We need the link that carries a child's squeeze from the trigger of a toy grabber to the slide in its hand. It runs straight; X is measured from the slide's bearing face, toward the trigger.

- Slide, of acetal: the link lies in a groove 1.8 mm wide and bears at X 0, in a pocket 3.3 mm wide.
- Trigger, of ABS: bears at X 279.4, round a 3.2 mm hole through which the link is threaded, slide end first. The pocket behind it is 4.5 mm high.
- On the way it passes a 2.4 mm guide, split between two shells that close round the link once it is laid in, and posts whose faces are 1.14 mm from its centreline.
- Load: 100 N, pulling only. Travel 22.5 mm, of which stretch may take 0.5 mm at most.
- No tying or adjusting; no rust in a damp toy box.
- 200,000 a year.

Stretch rules out cord, and a pull-only load needs no stiff rod. A 1.6 mm steel wire fits the groove and clears the posts by 0.34 mm. At 100 N it carries 50 MPa and stretches 100 x 279 / (2.0 x 210,000) = 0.07 mm.

Heads formed from the wire itself fix the length for good, with no crimp or knot. C10C is soft enough to upset cold. The slide end gets a head 3 mm across, which passes the trigger's 3.2 mm hole and drops into the slide's pocket. The trigger end gets 4 mm, which cannot follow. Both are 0.7 mm thick; at 100 N the shear round the wire is 100 / (π x 1.6 x 0.7) = 28 MPa. Zinc plating after heading covers the cut ends too.

The model, in FreeCAD:

```python
"""Pull wire. Straight, with a cold-formed head at each end; the small one passes through the trigger"""

import FreeCAD as App
import Part
from FreeCAD import Vector

WIRE = 1.6
FRONT_HEAD, REAR_HEAD, HEAD_HEIGHT = 3, 4, 0.7
YOKE_TO = 19
HANDLE_X = 235.5
TRIGGER_X = 77.5
HEAD_SEAT = -14.6
WIRE_RUN = HANDLE_X + TRIGGER_X + HEAD_SEAT - YOKE_TO

wire, front_head, rear_head = [
    Part.makeCylinder(diameter / 2, length, Vector(x, 0, 0), Vector(1, 0, 0))
    for x, diameter, length in (
        (0, WIRE, WIRE_RUN),
        (-HEAD_HEIGHT, FRONT_HEAD, HEAD_HEIGHT),
        (WIRE_RUN, REAR_HEAD, HEAD_HEIGHT),
    )
]

result = wire.multiFuse([front_head, rear_head]).removeSplitter()
Part.show(result)
```
